A powered conveyor has 14 rollers, and each needs a tube as its running surface: 4,200 a year. Cartons of up to 16 kg roll on it, with cardboard dust about.

The tube joins two end pieces, an aluminium hub and a steel sprocket head, each with a ball bearing inside. Both have a collar 45 across that must be flush with the tube's outside, and a spigot 42.35 across and 15 long that is bonded into the tube. The two collars face each other 572.4 apart, and the bearings' middles lie about 647 apart. The sprocket drives the tube through the bond. Rollers follow each other every 55. For a moment, one roller may carry a whole carton at its middle, and it shouldn't visibly bend.

At 4,200 a year the tube should be stock, cut to length. Precision steel tube 45 x 1.5 in S235 is flush with the collars as it comes, and zinc plating protects it.

A whole carton at the middle gives 157 x 647 / 4 = 25,400 N mm. Over the section's 2,157 mm³ that is 12 MPa, and the tube bends by about 0.1 mm. The thin wall is enough.

The stock's bore is 42, too small for the spigots, and not round enough for an even bond. So each end is ground to 42.4, which leaves a film of 0.025 all round and 1.3 of wall. These seats are 16 deep, 1 more than the spigots, so that the collars close against the tube's ends. The length is 572.4.

The model, in CadQuery:

```python
"""Roller tube."""

import cadquery as cq

WEB_X = (-282, 385)  # inner faces of the rails
ROLLER_D = 45
ROLLER_WALL = 1.5
ROLLER_SPAN = WEB_X[1] - WEB_X[0]
SPACER_L = 5
END_GAP = SPACER_L + 0.8  # from a roller to each rail
HUB_L, HEAD_L, HUB_SPIGOT = 55, 28, 15
ROLLER_L = ROLLER_SPAN - 2 * END_GAP - HUB_L - HEAD_L
ROLLER_SEAT, ROLLER_SEATS = 42.4, ((0, HUB_SPIGOT + 1), (ROLLER_L - HUB_SPIGOT - 1, ROLLER_L))

tube = (
    cq.Workplane("XY")
    .circle(ROLLER_D / 2)
    .circle(ROLLER_D / 2 - ROLLER_WALL)
    .extrude(ROLLER_L)
)
for z0, z1 in ROLLER_SEATS:
    seat = cq.Workplane("XY", origin=(0, 0, z0)).circle(ROLLER_SEAT / 2).extrude(z1 - z0)
    tube = tube.cut(seat)

result = tube
```
